Customers bolt their pulley to a hub on the motor's shaft; this note is for that hub.

Zero is the shaft's shoulder, a hard collar of 25 mm; forward is positive.
- Shaft: 19 h6, from 0 to 50. Key 6 × 6 × 40 centred at 25, its top 12.0 from the axis. M6 thread in the end.
- Pulley: seats on a plane at 56, with three M6 screws on a 45 mm circle, one of them opposite the key.
- A washer, 25 across and 5 thick, with a flush M6 screw, secures the hub from the front. It must press on the hub, not on the shaft, and stay behind the pulley's plane.

Torque is 9.54 N m and reverses all day, so no play is allowed. The pulley pulls with 490 N. Coolant may splash it. Yearly number: 5,000.

All but the keyway and three holes is round, so the hub is turned from free-cutting 11SMnPb30, broached, drilled and tapped in a jig, and zinc plated against coolant.

Reversing would hammer any play. The bore is therefore 18.98, warmed and slid on, and the keyway is a close 6 mm wide. At the shaft's surface 9.54 N m is 1,000 N, which the key could carry alone. The keyway reaches 12.3 from the axis, 0.3 clear of the key's top, and the 37 mm boss leaves nearly 6 mm over its corners.

The bore grips the shaft almost over its whole 50 mm, so the pulley's pull cannot rock it. In front, a recess 26 across and 5.5 deep takes the washer. Its floor lies 0.5 mm ahead of the shaft's end, so the washer draws the hub home and stays 0.5 below the face.

The flange is 55 across and 7 thick, which gives the M6 screws full thread.

The model, in CadQuery:

```python
"""Hub. z = 0 is the pulley's plane, 56 ahead of the shaft's shoulder, and z points back to the shoulder; the key is on +x."""

import cadquery as cq

LEAD_IN = 0.5
PILOT_H = 3
COLLAR_AT = -PILOT_H - 2  # the shaft's shoulder; it, SHAFT_END and HUB_FRONT count from the motor's mounting face, 5 behind the shoulder, and are negative forward
SHAFT_END = COLLAR_AT - 50
SHAFT_D = 19
KEY = 6
JOURNAL_FIT = 0.01
HUB_FRONT, HUB_FLANGE_D, HUB_FLANGE_T, HUB_D = -61, 55, 7, 37
HUB_PCD, HUB_BOLTS, HUB_BOLT_ANGLE = 45, 3, 60
HUB_L, HUB_BORE, HUB_KEYWAY = COLLAR_AT - HUB_FRONT, SHAFT_D - 2 * JOURNAL_FIT, 12.3  # bore P7 and keyway P9: no play
END_WASHER_D = 25
HUB_RECESS_D, HUB_RECESS_L = END_WASHER_D + 1, SHAFT_END - HUB_FRONT - 0.5  # the washer bears on the hub, clear of the shaft's end

flange, boss, bore, recess, edge = HUB_FLANGE_D / 2, HUB_D / 2, HUB_BORE / 2, HUB_RECESS_D / 2, LEAD_IN
hub = (
    cq.Workplane("XZ")
    .polyline([(recess + edge, 0), (flange - edge, 0), (flange, edge), (flange, HUB_FLANGE_T - edge), (flange - edge, HUB_FLANGE_T),
               (boss, HUB_FLANGE_T), (boss, HUB_L - edge), (boss - edge, HUB_L), (bore + edge, HUB_L), (bore, HUB_L - edge),
               (bore, HUB_RECESS_L), (recess, HUB_RECESS_L), (recess, edge)])
    .close()
    .revolve(360, (0, 0, 0), (0, 1, 0))
)
keyway = cq.Workplane("XY").box(HUB_KEYWAY, KEY, HUB_L, centered=(False, True, False))
screws = (
    cq.Workplane("XY")
    .polarArray(HUB_PCD / 2, HUB_BOLT_ANGLE, 360, HUB_BOLTS)
    .circle(6 / 2)
    .extrude(HUB_FLANGE_T)
)

result = hub.cut(keyway).cut(screws)
```
